A self-adhesive service label, 19 × 41.5 mm, needs a holder on top of a bottle cap's air valve; the user pinches the label once to start it and later turns it to face the bench, without loosening the valve. The datum is the valve's flat top, 14 mm across, from which a 6.3 mm neck rises 8 mm. Near its end the neck has two opposite lugs, 3.4 mm wide and 7.8 mm over both. Below the top, the valve's collar is 20.8 mm across from 3.3 to 5.6 mm down. When turned, the holder must miss a 7 mm fitting head 17 mm from the neck's axis, its top 28.2 mm down, and a 28 mm round core whose axis is 8.5 mm away towards that fitting, its top 36 mm down. A second such head stands 12 mm from the neck's axis, 45 degrees round from the first, and a 3.2 mm tube rises from each. Stay within 39 mm of the neck's axis and 20 mm above the top. It is used at room temperature, 10,000 a year.

The label is too long to stand up in 20 mm, so it has to hang. Straight down it would strike the core as it turns. The plate therefore bends over 11.9 mm from the neck's axis and leans out 22 degrees. At 20 degrees it would clear the fitting head by 0.9 mm while level. But the play at heel and eye lets it sag about 1 degree, which would leave 0.3 mm, and 0.05 mm more play would use that up. At 22 degrees it clears the head by 2.0 mm while level and by 1.4 mm as it hangs, and 0.05 mm more play takes only 0.4 mm of that.

A closed eye, 6.5 mm across, turns freely on the neck and puts no torque on the valve. With upright tubes in both fittings the holder swings about 205 degrees, on the side away from them, before it meets a tube; to face the bench beyond that, the user turns the bottle. Two keyways, 3.8 mm wide and 8.2 mm over both, pass the lugs. Once the holder is turned, the lugs keep it on. The back edge bows out to leave about 2 mm of material behind the eye.

The hanging weight lies outside the valve's 14 mm top, so the plate would tip. A heel 1 mm thick reaches down behind the plate and leans on the collar, which holds it level within about 1 degree.

It is moulded in polypropylene in its bent form. Plate and eye are 1.3 mm thick throughout, and eye and heel lie along the draw. The 19.2 mm width leaves the label 0.1 mm a side.

CAD program (build123d, mm):

```python
"""Indicator carrier."""

from math import cos, radians, sin, tan
from build123d import *

DRAFT = 0.6
INSIDE_R = 0.6  # inside corners of mouldings
COLLAR_D = 20.8
COLLAR_Z = 30.4
LID_TOP = 36
LUER_D = 6.3
LUG_D = 7.8
LUG_W = 3.4
CARRIER_W, CARRIER_T, CARRIER_CORNER_R = 19.2, 1.3, 2.2
CARRIER_BACK, CARRIER_REACH, CARRIER_BEND_R = 3, 11.9, 0.6
PLATE_L = 43.5
PLATE_LEAN = 22  # clears the fitting head even as the tag sags in its play
EYE_PLAY, EYE_BOW = 0.2, 2.2  # closed eye, free on the Luer neck; the back edge bows out behind the neck
KEYWAY_PLAY = 0.4  # two keyways pass the Luer lugs
HEEL_T, HEEL_PLAY = 1, 0.05  # rib behind the plate that leans on the valve's collar, so the tag hangs level


def corner(sketch, point):
    """The sketch's corner nearest to a point."""
    return sketch.vertices().sort_by_distance(point)[0]


def plate_face(down):
    """The carrier's sloping face, so far down from the bend: x across, y up the slope."""
    lean = radians(PLATE_LEAN)
    return Plane((CARRIER_REACH + down * sin(lean), 0, CARRIER_T - down * cos(lean)),
                 x_dir=(0, 1, 0), z_dir=(cos(lean), 0, sin(lean)))


end = plate_face(PLATE_L)
outer_end, inner_end = end.origin, end.offset(-CARRIER_T).origin
outer_bend = (CARRIER_REACH, CARRIER_T)
inner_bend = (CARRIER_REACH - CARRIER_T * tan(radians(90 - PLATE_LEAN) / 2), 0)
with BuildPart() as carrier:
    # Heel
    with BuildSketch(), Locations((COLLAR_D / 2 + HEEL_PLAY, 0)):
        Rectangle(CARRIER_REACH, HEEL_T, align=(Align.MIN, Align.CENTER))
    extrude(amount=COLLAR_Z - LID_TOP, taper=DRAFT)
    split(bisect_by=end.offset(-CARRIER_T / 2), keep=Keep.BOTTOM)
    # Angled plate
    with BuildSketch(Plane.XZ) as side:
        Polygon((-CARRIER_BACK, 0), inner_bend, (inner_end.X, inner_end.Z), (outer_end.X, outer_end.Z),
                outer_bend, (-CARRIER_BACK, CARRIER_T), align=None)
        fillet(corner(side, inner_bend), CARRIER_BEND_R)
        fillet(corner(side, outer_bend), CARRIER_BEND_R + CARRIER_T)
    extrude(amount=CARRIER_W / 2, both=True)
    fillet(carrier.edges().filter_by(Axis(end.origin, end.z_dir)), CARRIER_CORNER_R)
    # Eye; the tag's weight draws its back against the neck
    with BuildSketch():
        with BuildLine():
            back = Line((-CARRIER_BACK, -CARRIER_W / 2), (-CARRIER_BACK, CARRIER_W / 2))
            SagittaArc(back @ 0, back @ 1, EYE_BOW)
        make_face()
    extrude(amount=CARRIER_T)
    with BuildSketch():
        with Locations((EYE_PLAY / 2, 0)):
            Circle((LUER_D + EYE_PLAY) / 2)
        RectangleRounded(LUG_W + KEYWAY_PLAY, LUG_D + KEYWAY_PLAY, INSIDE_R)
    extrude(amount=CARRIER_T, mode=Mode.SUBTRACT)

result = carrier.part
```
